- Purpose: the bumper round all four propellers of an indoor racing quadcopter.
- Propellers: 51 mm across, axes 45 mm from the craft's centre on two crossed lines. At rest, keep at least 2.5 mm from the tips, which turn just below the ring.
- Supports: four upright posts on the same lines, 2 mm thick, from 75.0 to 78.3 mm out. Each has a ledge for the ring on its inner side.
- Hold-down: at each post a rubber band of 1.3 mm cord passes behind the post, round both sides of the ring, and behind the post again underneath. The ring must lift off by hand.
- Knock: 30 N inward, at a post or midway between two.
- Everything fits a 180 mm square tray, and grams count.
- Used beside pupils, so it shouldn't shatter.
- 500 a year. The shop can't cut carbon fibre.

A rounded square follows four propellers more closely than a circle. At 120.6 mm across its inside flats it clears the tips by 3 mm at rest.

The strip is 2.5 mm wide and 2 mm thick. Midway between posts 106 mm apart, 30 N gives at most 795 N mm on 2.08 mm³, or 382 MPa as a simple beam. 7075-T6 yields at about 500 MPa, and beyond that it bends where a laminate would snap.

At each post the strip swells into a lobe of 5 mm radius. The lobe holds the slot, with 0.1 mm of play at each end, and gives the band two sides to grip. The lobes make the ring 160 mm overall.

It is milled from sheet, slots first and then the inside, while the sheet still backs the thin strip. Tumbling takes off the edges that would cut the bands, and the ring is anodised black.

CAD program (build123d, mm):

```python
"""Guard ring."""

from build123d import *

SHEET = 2
SLOT_W, RELIEF_D, RELIEF_IN = SHEET + 0.1, 1.1, 0.35      # slots for 2 mm sheet, with drilled corners
TAB_PLAY = 0.1
PEG_IN = 75
PEG_OUT = 78.3
RING_FLATS, RING_W, RING_R = 120.6, 2.5, 27.5             # inside
LOBE_X, LOBE_R, LOBE_BLEND = 75, 5, 4


def slot_reliefs(x0, x1):
    return [(x, side * (SLOT_W / 2 - RELIEF_IN)) for x in (x0 + RELIEF_IN, x1 - RELIEF_IN) for side in (1, -1)]


def relieved_slots(spans):
    """Slots for the posts on all four arms, with drilled corners."""
    with BuildSketch() as sketch:
        with PolarLocations(0, 4):
            for x0, x1 in spans:
                with Locations(((x0 + x1) / 2, 0)):
                    Rectangle(x1 - x0, SLOT_W)
                with Locations(*slot_reliefs(x0, x1)):
                    Circle(RELIEF_D / 2)
    return sketch.sketch


PEG_SLOT = (PEG_IN - TAB_PLAY, PEG_OUT + TAB_PLAY)


def ring_outline():
    with BuildSketch() as sketch:
        RectangleRounded(RING_FLATS + 2 * RING_W, RING_FLATS + 2 * RING_W, RING_R + RING_W, rotation=45)
        with PolarLocations(LOBE_X, 4):
            Circle(LOBE_R)
        fillet([v for v in sketch.vertices() if 1 < min(abs(v.X), abs(v.Y)) < LOBE_R + 0.1], LOBE_BLEND)
        RectangleRounded(RING_FLATS, RING_FLATS, RING_R, rotation=45, mode=Mode.SUBTRACT)
    return sketch.sketch


with BuildPart() as part:
    extrude(ring_outline(), SHEET)
    extrude(relieved_slots([PEG_SLOT]), SHEET, mode=Mode.SUBTRACT)

result = part.part
```
